The main roller of a robot vacuum is driven from one end through two gear stages. Design the tray that holds these gears and the motor and guides the output gear.

Origin: the roller's axis at the motor's mounting face; x to the rear, y to the robot's top, z outboard. The output gear has a radius of 12.6, and its 11 mm hub passes inboard through a 15 mm hole in the roller housing, whose face is at z −0.2. The idler, 12.4 in radius, turns on a 2 mm pin at (−16.1, 13.5). The motor is at (−30.2, 18.6): 24.4 diameter, 6.4 pilot, two M3 screws 17 apart on a line square to the direction of the idler.

Gears fill z 2.2 to 10.2; a lid closes at 10.6, guides the output gear's outer end on a 7 mm stub, and needs one 2.2 mm screw at (−45.7, 13.0). Housing bosses for 2.9 mm screws end at z 8.8, at (2.0, 18.7) and (17.4, 7.0).

The roller runs at 1,100 rpm and 0.03 N·m, 0.12 when jammed, amid dust and hair. 60,000 a year.

The output gear's hub turns in this tray at 1,100 rpm, so the tray is a bearing as well as a box. I mould it in nylon, PA6, which stands the rubbing better than ABS. The hole is 11.2 mm, in a collar 4.5 mm long. A jam puts about 0.12 / 0.012 = 10 N on the gear's teeth. The lid takes part of that; the whole of it on this hole would be 0.2 MPa.

The collar is 14.7 mm outside and reaches 2.4 mm inboard, into the housing's 15 mm hole. That lines the drive up with the roller and leaves hair little gap.

The outline is three overlapping circles round the gears and motor, with 1.6 mm walls and a 1.8 mm floor. At the output gear at least 0.5 mm is left to the wall. The idler's pin is pressed into a 1.97 mm hole.

Two ears, 1.8 mm thick at the rim, lie on the housing's bosses, so the same two screws clamp lid and tray. Only the far end, by the motor, needs a boss of its own for the lid.

CAD program (CadQuery, mm):

```python
"""Drive case."""

from math import acos, atan2, cos, degrees, hypot, radians, sin
import cadquery as cq

DRAFT = 0.6
THIN = 1.8
CLEAR = 3.2
SMALL_BOSS = 5.0
SMALL_PILOT = 1.75
PIN_PRESS = 0.03
PINION = (0.5, 12, 0.3)
FIRST_WHEEL = (0.5, 48, -0.3)
ROLLER_PINION, ROLLER_WHEEL = (0.6, 30, 0), (0.6, 40, 0)
LOW_GEAR = (2.2, 5.7)
PIN_D = 2
CASE_DEPTH, LID_T = 10.6, 1.6
MOTOR_PILOT = 6.4
MOTOR_HOLES = 17


def centres(a, b):
    return a[0] * (a[1] + b[1]) / 2


def polar(r, angle, at=(0, 0)):
    return at[0] + r * cos(radians(angle)), at[1] + r * sin(radians(angle))


FIRST_X = centres(PINION, FIRST_WHEEL)
DRIVE_IDLER = polar(centres(ROLLER_PINION, ROLLER_WHEEL), 140)
DRIVE_MOTOR_TURN = 160
DRIVE_MOTOR = polar(FIRST_X, DRIVE_MOTOR_TURN, DRIVE_IDLER)
DRIVE_LOBES = [(0, 0, 14.8), (*DRIVE_IDLER, 14.8), (*DRIVE_MOTOR, 14.5)]
DRIVE_SCREWS = [polar(18.8, 84), polar(18.8, 22), polar(16.5, 200, DRIVE_MOTOR)]
DRIVE_HUB_D = 11


def disc(d, places, z0, z1, slope=0):
    """Discs at z0, extruded to z1 and narrowing by the draft."""
    return (
        cq.Workplane("XY", origin=(0, 0, z0))
        .pushPoints(places)
        .circle(d / 2)
        .extrude(z1 - z0, taper=slope)
    )


def lobes(circles, z0, z1, slope, grow=0):
    """Overlapping circles (x, y, r): the outline of a gear case."""
    body = cq.Workplane("XY")
    for x, y, r in circles:
        body = body.union(disc(2 * (r + grow), [(x, y)], z0, z1, slope))
    return body


def hull(circle0, circle1, z0, z1, slope):
    """Two circles, joined by their tangents."""
    (x0, y0, r0), (x1, y1, r1) = circle0, circle1
    way = degrees(atan2(y1 - y0, x1 - x0))
    spread = degrees(acos((r0 - r1) / hypot(x1 - x0, y1 - y0)))
    a, b = [
        [polar(r, way + side * spread, at) for side in (1, -1)]
        for r, at in ((r0, (x0, y0)), (r1, (x1, y1)))
    ]
    return (
        cq.Workplane("XY", origin=(0, 0, z0))
        .moveTo(*a[0])
        .threePointArc(polar(r0, way + 180, (x0, y0)), a[1])
        .lineTo(*b[1])
        .threePointArc(polar(r1, way, (x1, y1)), b[0])
        .close()
        .extrude(z1 - z0, taper=slope)
    )


def motor_screws(at, turn):
    return [polar(MOTOR_HOLES / 2, turn + a, at) for a in (90, 270)]


def nearest(circles, p):
    return min(circles, key=lambda c: hypot(c[0] - p[0], c[1] - p[1]) - c[2])


def gear_tray(circles, screws, r=4):
    """The case with its screw ears, each tied to the nearest lobe."""
    tray = lobes(circles, CASE_DEPTH, 0, 1)
    for p in screws:
        lobe = nearest(circles, p)
        tray = tray.union(hull((*p, r), (*lobe[:2], r + 1), CASE_DEPTH, CASE_DEPTH - THIN, 1))
    return tray.cut(lobes(circles, CASE_DEPTH, THIN, 1, -LID_T))


result = (
    gear_tray(DRIVE_LOBES, DRIVE_SCREWS)
    .cut(disc(CLEAR, DRIVE_SCREWS[:2], 0, CASE_DEPTH))
    .union(disc(SMALL_BOSS + 0.6, DRIVE_SCREWS[2:], CASE_DEPTH - THIN, 3, DRAFT))
    .cut(disc(SMALL_PILOT, DRIVE_SCREWS[2:], 3, CASE_DEPTH))
    # idler seat
    .union(disc(4.4, [DRIVE_IDLER], THIN, LOW_GEAR[0] - 0.1))
    .cut(disc(PIN_D - PIN_PRESS, [DRIVE_IDLER], THIN - 2, LOW_GEAR[0] + 1.9))
    # hub
    .union(disc(DRIVE_HUB_D + 3.7, [(0, 0)], LOW_GEAR[0] - 0.1, -2.4))
    .cut(disc(DRIVE_HUB_D + 0.2, [(0, 0)], -3, LOW_GEAR[0]))
    # motor seat
    .cut(disc(MOTOR_PILOT + 0.1, [DRIVE_MOTOR], 0, THIN))
    .cut(disc(3 + 0.3, motor_screws(DRIVE_MOTOR, DRIVE_MOTOR_TURN), 0, THIN))
)
```
